In each of the four arm hinges of a folding drone, a spring pushes this part along the hinge axis against a fixed cam, so that the arm snaps open and stays there. From the axis, the fixed cam has two opposite lobes between radii of 2 and 3.7 mm, 1.3 mm high, each with a 32° flat top and 37° ramps; the part slides on a 3 mm pin in a nylon bore 7.84 mm across with two opposite keyways, 2.24 mm wide and reaching 4.82 mm out, and a spring of 6.6 mm outside diameter presses on its back with 52 N. The open arm rests on a ramp, where the motor's reaction of up to 0.04 N m must not fold it, and folding, which squeezes the spring to about 83 N, can with friction raise the torque on the part to 0.25 N m; 120,000 are needed a year, greased for life.

Helical ramps on a piece under 10 mm across would be slow to mill 120,000 times a year. Metal injection moulding forms them directly, and 420 stainless steel hardens to 48 HRC against wear.

The lobes copy the fixed cam's: 1.3 mm high, with 32° tops and 37° ramps. On the ramp the spring gives 52 N x 1.3 mm / 0.646 rad = 0.10 N m before friction, 2.5 times the motor's reaction.

The disc is 7.6 mm across and 1.2 mm thick, with 0.12 mm play all round so that it slides freely. Two keys, 2 mm wide, reach 4.7 mm from the axis. At 0.25 N m each presses its keyway with about 29 N, or some 31 MPa, which glass-filled nylon bears. The bore is 3.15 mm, loose on the pin, so the keys guide the turn and the pin only centres. The back is flat for the spring.

The part in build123d (millimetres):

```python
"""Sliding cam."""

import math
from build123d import *

RIB_DRAFT = 0.7
PIN_D = 3
CAM_D, CAM_T, KEY_W, KEY_R = 7.6, 1.2, 2, 4.7
LOBE_H, LOBE_TOP, LOBE_RAMP, LOBE_R = 1.3, 32, 37, (2, 3.7)  # height, top and ramp in degrees, radii; the ramp pulls an arm open from 26 degrees
CUT = Mode.SUBTRACT
LOW = (Align.CENTER, Align.CENTER, Align.MIN)


def tan(degrees):
    return math.tan(math.radians(degrees))


def polar(radius, degrees):
    return radius * math.cos(math.radians(degrees)), radius * math.sin(math.radians(degrees))


def posts(places, d, z0, z1, plane=Plane.XY, draft=RIB_DRAFT, mode=Mode.ADD):
    """Round bosses or cored holes in the part being built, d across at z0 and narrowing toward z1."""
    with Locations(*[plane.location * Location((p[0], p[1], z0), (0 if z1 > z0 else 180, 0, 0)) for p in places]):
        if draft:
            Cone(d / 2, d / 2 - abs(z1 - z0) * tan(draft), abs(z1 - z0), align=LOW, mode=mode)
        else:
            Cylinder(d / 2, abs(z1 - z0), align=LOW, mode=mode)


def holes(places, d, z0, z1, plane=Plane.XY, draft=0.0):
    posts(places, d, z0, z1, plane, draft, CUT)


def keyed_bore(z0, z1, play, angle=0.0, plane=Plane.XY, draft=0.0, mode=Mode.ADD):
    """The sliding cam's section, round with two keys."""
    with BuildSketch(plane.offset(z0)) as section:
        Circle(CAM_D / 2 + play)
        Rectangle(2 * (KEY_R + play), KEY_W + 2 * play, rotation=angle)
    extrude(section.sketch, z1 - z0, taper=draft, mode=mode)


def lobes(z, way):
    """Two lobes with flat tops and helical ramps, standing up or down from z; they run greased."""
    def sector(half, height):
        ends = [[Vector(*polar(r, a), height) for a in (-half, 0, half)] for r in LOBE_R]
        return Wire([Edge.make_three_point_arc(*ends[0]), Edge.make_line(ends[0][2], ends[1][2]), Edge.make_three_point_arc(*ends[1][::-1]), Edge.make_line(ends[1][0], ends[0][0])])

    lobe = Solid.make_loft([sector(LOBE_TOP / 2 + LOBE_RAMP * k / 2, z + way * LOBE_H * (1 - k / 2)) for k in range(3)])
    add([lobe, lobe.rotate(Axis.Z, 180)])


with BuildPart() as cam:
    keyed_bore(0, CAM_T, 0)
    lobes(0, -1)
    holes([(0, 0)], PIN_D + 0.15, 0, CAM_T)

result = cam.part
```
